- Holds the fixed end of a hoist's load chain between two hanging plates.
- Datum: the chain's centre plane.
- Plates: 4.5 to 9.5 mm on each side, holes 10.2 mm.
- Chain: the end link is 8 mm wire, 26.5 mm wide outside. The bolt passes through its opening, and the link must be free to turn on it.
- Closed by a prevailing-torque lock nut 11.4 mm high, which must come off when the chain is changed.
- Pull 14.7 kN at rated load, 22 kN at proof, with some shock.
- Outdoor damp at times.
- Yearly need: 8,000.

The link's opening is 26.5 − 2 × 8 = 10.5 mm wide, so M10 is the largest common size that passes. Strength therefore has to come from the steel.

Taken as a point load between the plates' middles, the bending is 7.4 kN × 7 mm = 52 N m. That is about 525 MPa on the plain 10 mm shank and 790 MPa at proof. 42CrMo4, tempered to about 36 HRC, carries it. Shear is small, at 94 MPa on two sections.

The shank stays plain for 17 mm, through the first plate and the link and 3 mm into the second plate, so the chain never bears on a thread. The thread runs out in the last 2 mm of that plate, which lets the nut reach it. The last 14 mm are fully threaded and show 2.6 mm beyond the lock nut. The nut is only run up to the plate, not tightened: the plates stand 9 mm apart over an 8 mm link, and a tight nut would bend them in until they grip it. The head is a hexagon of 16 mm across flats, 7 mm high, which takes the same spanner size as the nut.

Heading and thread rolling suit the shape and leave no cut grooves. The bolt is zinc plated, then baked to drive out hydrogen, which could crack steel this hard.

The model, in OpenSCAD:

```openscad
// Anchor bolt. z = 0 is the underside of the head and the shank points to -z;
// the chain's centre plane lies at z = -9.5.

$fn = 96;

END_PLAY = 0.5;
LOAD_CHAIN = [8, 24, 26.5];
STRAP_T = 5;
STRAP_IN = LOAD_CHAIN[0] / 2 + END_PLAY;
ANCHOR_BOLT = 10;
ANCHOR_HEAD = 16;
ANCHOR_HEAD_H = 7;
ANCHOR_TAIL = 14;
BOLT_GRIP = 2 * (STRAP_IN + STRAP_T);
BOLT_CHAMFER = 1;
eps = 0.01;


// Solid of revolution from an outline (r, z), closed along the axis.
module turned(outline) {
    rotate_extrude()
        polygon(concat(
            [[0, outline[0][1]]],
            outline,
            [[0, outline[len(outline) - 1][1]]]
        ));
}


function crowned(flats, height) = [
    [0.48 * flats, 0],
    [0.6 * flats, 0.07 * flats],
    [0.6 * flats, height - 0.07 * flats],
    [0.48 * flats, height]
];


module hexagon(flats, height) {
    intersection() {
        translate([0, 0, -eps])
            cylinder(h = height + 2 * eps, r = flats / 2 / cos(30), $fn = 6);
        turned(crowned(flats, height));
    }
}


// Shaft from z = -length up into the head, chamfered at its free end.
module shaft(d, length, chamfer) {
    turned([
        [d / 2 - chamfer, -length],
        [d / 2, -length + chamfer],
        [d / 2, 1]
    ]);
}


union() {
    hexagon(ANCHOR_HEAD, ANCHOR_HEAD_H);
    shaft(ANCHOR_BOLT, BOLT_GRIP + ANCHOR_TAIL, BOLT_CHAMFER);
}
```
